A microscope's stage is raised by a pinion at the back of the column. This part links the two. Datum: the pinion's axis, with the stage at focus.
- Pinion: stainless, 20 teeth, module 0.5, 10 mm pitch diameter, 10 mm wide.
- Two 8 mm posts from the stage bracket come through the column wall. They end 11 mm in front of the axis, 61 and 81 mm above it, and take M3 screws from behind.
- The wall's rear face is 11.5 mm in front of the axis; nothing may rub on it.
- Travel: 20 mm down, 1 mm up.
- Load: 29 N in use, 64 N when the overload clutch slips.
- The mesh should stay close over the whole travel, because fine focus works in 2 µm steps.
- Greased; 3,000 a year.

The pinion sits well below the posts, so the rack hangs 62 mm below its lower screw at the top of the travel, and it has to be stiff. Tooth pressure pushes it off the pinion with 29 x tan 20° = 10.6 N. At 8 x 6.5 mm the bar bends 10.6 x 62³ / (3 x 100,000 x 183) = 0.05 mm, which the mesh can bear.

The depth follows from the layout: 11 mm from posts to axis, less the 5 mm pitch radius, plus 0.5 mm of tooth. The width matches the posts. The back lies in the plane of the post ends, 0.5 mm clear of the wall.

Brass bar is sawn to 95 mm and the teeth are cut afterwards; brass runs well against the stainless pinion. The pinion uses the stretch from 1 mm below the datum to 20 mm above it. The 22 gaps run from -6.3 to 26.7 mm, so the mesh is full at both ends. Two 3.2 mm holes take the screws.

The part in build123d (millimetres):

```python
"""Focus rack. The origin is on the pitch line, level with the pinion's axis and 5 mm in front of it, with the stage at focus; y points to the rear, z up."""

from math import pi, radians, tan
from build123d import *

UP = (0, 0, 1)
REAR = (0, 1, 0)
FRONT = (0, -1, 0)
FOCUS_Y = 141
FOCUS_Z = 64
MODULE = 0.5
PINION_TEETH = 20
PINION_R = MODULE * PINION_TEETH / 2
RACK_BACK = 130
RACK_POSTS = (125, 145)


def aim(at, way):
    return Plane(at, z_dir=way).location


def contour(z, *steps):
    """(r, z) corners from z upward. A step is (diameter, up to z) or (diameter, tapering to, up to z)."""
    points = []
    for *d, top in steps:
        points += [(d[0] / 2, z), (d[-1] / 2, top)]
        z = top
    return list(dict.fromkeys(points))


def hole(at, along, d, depth, **finish):
    return {"at": tuple(at), "along": tuple(along), "d": d, "depth": depth, **finish}


def drill(holes):
    cutters = []
    for h in holes:
        d = h.get("ream", h["d"])
        steps = [(h["tap"], h["tap_depth"])] if "tap" in h else [(h["countersink"] + 2, d, (h["countersink"] - d) / 2)] if "countersink" in h else []
        section = Wire.make_polygon([(0, -1), *contour(-1, *steps, (d, h["depth"])), (0, h["depth"] + h.get("point", 0))])
        cutters.append(aim(h["at"], h["along"]) * Solid.revolve(Plane.XZ * Face(section), 360, Axis.Z))
    add(cutters, mode=Mode.SUBTRACT)


def block(x, y, z, mode=Mode.ADD):
    with Locations((sum(x) / 2, sum(y) / 2, sum(z) / 2)):
        Box(abs(x[1] - x[0]), abs(y[1] - y[0]), abs(z[1] - z[0]), mode=mode)


def rack(centre, along, up, gaps):
    """Tooth gaps, counted along the pitch line from centre."""
    plane = Plane(centre, x_dir=along, z_dir=Vector(along).cross(Vector(up)))
    gap = Face(Wire.make_polygon([(s * (pi / 4 + h * tan(radians(20))) * MODULE, h * MODULE, -20) for s, h in ((-1, -1.25), (1, -1.25), (1, 1.2), (-1, 1.2))]))
    add([plane.location * Pos(k * pi * MODULE, 0) * Solid.extrude(gap, (0, 0, 40)) for k in gaps], mode=Mode.SUBTRACT)


FOCUS_RACK = ((0, 0, 0), UP, REAR, range(-4, 18))
FOCUS_RACK_SIZE = ((-4, 4), (RACK_BACK - FOCUS_Y + PINION_R, MODULE), (-8, 87))
FOCUS_RACK_HOLES = [hole((0, MODULE, z - FOCUS_Z), FRONT, 3.2, 8) for z in RACK_POSTS]

with BuildPart() as bar:
    block(*FOCUS_RACK_SIZE)
    rack(*FOCUS_RACK)
    drill(FOCUS_RACK_HOLES)

result = bar.part
```
